The canopy covers the flight controller of a classroom quadcopter, and it is what pupils see and pick up. It should look good, show which end is the nose, and weigh little. Datum: centre of the board's top face, nose toward -y.

The board is 46.8 mm square, cut back to x ±19 between its corners. Four M2 screws with 3.8 mm heads stand on a 41 mm square; the canopy rests there at z 0.7.

These must stay reachable with the canopy on:
- four motor sockets facing sideways, mouths at x ±18.6, y ±13, 7.7 mm wide over their tabs and 3.4 high;
- a slide switch at x -17, y 0, 6.7 long and 1.4 high, 15 mm with the light at each end.

Propellers of 135 mm diameter turn about x ±74.2, y ±74.2, between z 5 and 11. Height limit: z 23. Yearly need: 5,000.

A thin, glossy shell with a free shape means injection moulding, here in ABS with a 1.1 mm wall and a polished cavity. The mould opens straight up and down, and the core follows the stepped rim, so no slides are needed.

The body is 82 mm long and 35 mm wide, with a low pointed nose and a raised tail that show the heading. It keeps about 2.5 mm from the propeller discs at the tail's corners, where it comes closest. Its top is at z 15.6. A shallow hollow in each flank gives the fingers a hold.

The body is narrower than the screw pattern, so four ears reach out to the screws. They are 2 mm thick with 2.4 mm holes, and a gusset ties each to the flank.

Four notches, 8.6 mm wide and open up to z 4.2, clear the motor sockets by at least 0.25 mm a side and 0.8 mm above. A fifth, 15.4 mm wide, bares the switch and both lights.

The model, in FreeCAD:

```python
"""Canopy. The board's top face, z 0 in the brief, is at z 47 here; x and y are the same."""

import math
import FreeCAD as App
import Part
from FreeCAD import Vector

DRAFT = 1
LEAN = math.tan(math.radians(DRAFT))
POST = 20.5
POST_TOP = 45.3
DAMPER_FLANGE = 0.7
BOARD_Z, BOARD_THICK = POST_TOP + DAMPER_FLANGE, 1
BOARD_TOP = BOARD_Z + BOARD_THICK
BOARD_X = 19
BOARD_Y = 23.4
MOTOR_JACK_Y = 13
SCREW_HEAD_D = 3.8
CANOPY = [
    (-35.8, 4, 3.8, 48.2, 3.2, 49, 0.1),
    (-35, 8.8, 8.6, 48.8, 7.9, 49.8, 0.1),
    (-32.5, 13.3, 13, 50.4, 12, 52.2, 0.2),
    (-29, 16.2, 15.8, 52.4, 14, 55.2, 0.3),
    (-23, 17.2, 16.6, 54.8, 14, 59.5, 0.5),
    (-17, 17.3, 16.6, 56.3, 14, 61.3, 0.6),
    (-6, 17.4, 16.6, 57.2, 14.2, 61.9, 0.7),
    (8, 17.3, 16.4, 57.6, 14.2, 61.3, 0.7),
    (22, 16.2, 15.5, 57.3, 13.4, 60, 0.6),
    (34, 14, 13.4, 56.3, 12, 58.5, 0.5),
    (44, 11.5, 11, 55.4, 10.2, 56.9, 0.3),
    (46.5, 10, 9.6, 55.1, 8.8, 56.3, 0.2),
]
CANOPY_WALL, CANOPY_NOSE_Z, CANOPY_TAIL_Y, CANOPY_TAIL_Z, CANOPY_END_DRAFT = 1.1, 46, 26, 54.6, 3
DENT_Y, DENT_WIDTH, DENT = 3, 3.5, 0.55  # finger hollow in each flank
RIM_Z = BOARD_TOP + DAMPER_FLANGE
EAR_D, EAR_THICK, EAR_HOLE, GUSSET, GUSSET_TOP = 4.6, 2, 2.4, 0.9, 55
NOTCH_WIDTH, NOTCH_TOP = 8.6, 51.2
SWITCH_NOTCH_WIDTH, SWITCH_NOTCH_TOP = 15.4, 49.4  # it bares the switch and the light on each side of it


def prism(points, direction):
    """A closed polygon, extruded."""
    return Part.Face(Part.makePolygon(points + points[:1])).extrude(direction)


def drafted(x, y, z, length, width, height):
    """A block on z, centred on x, y, that narrows upward (downward for a negative height)."""
    wires = []
    for level, inset in ((z, 0), (z + height, LEAN * abs(height))):
        a, b = length / 2 - inset, width / 2 - inset
        corners = [Vector(x + i * a, y + j * b, level) for i, j in ((-1, -1), (1, -1), (1, 1), (-1, 1))]
        wires.append(Part.makePolygon(corners + corners[:1]))
    return Part.makeLoft(wires, True, True)


def canopy_row(y):
    """The canopy's sizes at y, on smooth curves through its rows."""
    k = max(0, min(len(CANOPY) - 2, sum(row[0] <= y for row in CANOPY) - 1))

    def slope(i, column):
        rates = [(b[column] - a[column]) / (b[0] - a[0]) for a, b in zip(CANOPY[max(i - 1, 0):i + 1], CANOPY[max(i - 1, 0) + 1:i + 2])]
        return rates[0] if len(rates) == 1 else 2 * rates[0] * rates[1] / sum(rates) if rates[0] * rates[1] > 0 else 0

    a, b = CANOPY[k], CANOPY[k + 1]
    step = b[0] - a[0]
    t = (y - a[0]) / step
    row = [(1 + 2 * t) * (1 - t) ** 2 * a[c] + t * (1 - t) ** 2 * step * slope(k, c) + t * t * (3 - 2 * t) * b[c] + t * t * (t - 1) * step * slope(k + 1, c) for c in range(1, 7)]
    row[0] -= DENT * math.exp(-(((y - DENT_Y) / DENT_WIDTH) ** 2))
    return row


def line(a, b):
    return Part.LineSegment(a, b).toShape()


def bezier(*poles):
    curve = Part.BezierCurve()
    curve.setPoles(list(poles))
    return curve.toShape()


def canopy_body(wall):
    """The canopy's outer body, or with a wall the room inside it: flanks, bevelled shoulders and a crowned roof."""
    front, rear, sections = CANOPY[0][0] + wall, CANOPY[-1][0] - wall, []
    fine = [front + (rear - front) * k / 2000 for k in range(2001)]
    widths = [canopy_row(y)[0] for y in fine]
    run = [0]
    for k in range(2000):
        run.append(run[-1] + math.hypot(fine[k + 1] - fine[k], widths[k + 1] - widths[k]))
    for k in range(37):
        y = fine[min(sum(r < run[-1] * k / 36 for r in run), 2000)]
        row, ahead = canopy_row(y), canopy_row(y + 0.01)
        inset = [wall * math.hypot(1, (b - a) / 0.01) for a, b in zip(row, ahead)]
        rim, shoulder, shoulder_z, roof, roof_z = row[0] - inset[0], row[1] - inset[1], row[2] - 0.45 * inset[4], row[3] - 0.6 * inset[3], row[4] - inset[4]
        shoulder_z, roof, low = min(shoulder_z, roof_z - 0.6), min(roof, shoulder - 0.5), CANOPY_NOSE_Z - 1 - wall
        tilt = math.tan(math.radians(CANOPY_END_DRAFT)) * (front + rear - 2 * y) / (rear - front)
        spot = lambda x, z: Vector(x, y + tilt * (z - CANOPY_NOSE_Z), z)
        peak = spot(0, roof_z + 2 * row[5])
        halves = []
        for s in (1, -1):
            foot, knee, eave = spot(s * rim, low), spot(s * shoulder, shoulder_z), spot(s * roof, roof_z)
            blend = 0.2 * (eave - knee).Length
            toward = lambda a, b: a + (b - a).normalize() * blend
            halves.append([foot, toward(knee, foot), knee, toward(knee, eave), toward(eave, knee), eave, toward(eave, peak)])
        p, q = halves
        sections.append(Part.Wire([
            line(p[0], p[1]),
            bezier(p[1], p[2], p[3]),
            line(p[3], p[4]),
            bezier(p[4], p[5], p[6]),
            bezier(p[6], peak, q[6]),
            bezier(q[6], q[5], q[4]),
            line(q[4], q[3]),
            bezier(q[3], q[2], q[1]),
            line(q[1], q[0]),
            line(q[0], p[0]),
        ]))
    return Part.makeLoft(sections, True, False, False, 8)


def canopy_underside(half=30):
    """All that lies below the canopy's rim: it steps over the board and the sockets, and rises to the tail."""
    rim = [(-60, CANOPY_NOSE_Z), (-BOARD_Y - 3, CANOPY_NOSE_Z), (-BOARD_Y - 0.8, RIM_Z)]
    for y in (-MOTOR_JACK_Y, MOTOR_JACK_Y):
        rim += [(y - NOTCH_WIDTH / 2, RIM_Z), (y - NOTCH_WIDTH / 2 + 0.3, NOTCH_TOP), (y + NOTCH_WIDTH / 2 - 0.3, NOTCH_TOP), (y + NOTCH_WIDTH / 2, RIM_Z)]
    rim += [(CANOPY_TAIL_Y, RIM_Z), (CANOPY[-1][0] - 4, CANOPY_TAIL_Z), (70, CANOPY_TAIL_Z), (70, 25), (-60, 25)]
    under = prism([Vector(-half, y, z) for y, z in rim], Vector(2 * half, 0, 0))
    tools = [drafted(-BOARD_X + 2, 0, RIM_Z, 8, SWITCH_NOTCH_WIDTH, SWITCH_NOTCH_TOP - RIM_Z)]
    for x in (-POST, POST):
        for y in (-POST, POST):
            tools.append(Part.makeCylinder(EAR_HOLE / 2, EAR_THICK, Vector(x, y, RIM_Z)))
    return under.multiFuse(tools).removeSplitter()


def canopy_ears():
    """Four screw ears, each with a gusset up the flank."""
    root, top = POST - 7, RIM_Z + EAR_THICK
    r_low, r_top = EAR_D / 2, EAR_D / 2 - LEAN * EAR_THICK
    tip = Part.makeCone(r_low, r_top, EAR_THICK, Vector(POST, POST, RIM_Z), Vector(0, 0, 1), 180)
    tip.rotate(Vector(POST, POST, RIM_Z), Vector(0, 0, 1), -90)
    arm = prism(
        [Vector(root, POST - r_low, RIM_Z), Vector(root, POST + r_low, RIM_Z), Vector(root, POST + r_top, top), Vector(root, POST - r_top, top)],
        Vector(POST - root, 0, 0),
    )
    outline = [(root, top), (POST - SCREW_HEAD_D / 2 - 0.2, top), (canopy_row(POST)[1] - 0.3, GUSSET_TOP), (root, GUSSET_TOP)]
    gusset = prism([Vector(x, POST - GUSSET, z) for x, z in outline], Vector(0, 2 * GUSSET, 0))
    gusset = gusset.common(drafted(POST, POST, top, 20, GUSSET + 0.1, GUSSET_TOP - top))
    ear = arm.fuse(tip).fuse(gusset).removeSplitter()
    pair = [ear, ear.mirror(Vector(0, 0, 0), Vector(0, 1, 0))]
    return pair + [e.mirror(Vector(0, 0, 0), Vector(1, 0, 0)) for e in pair]


canopy = canopy_body(0).multiFuse(canopy_ears())
canopy = canopy.cut(canopy_body(CANOPY_WALL))
canopy = canopy.cut(canopy_underside())

result = canopy.removeSplitter()
Part.show(result)
```
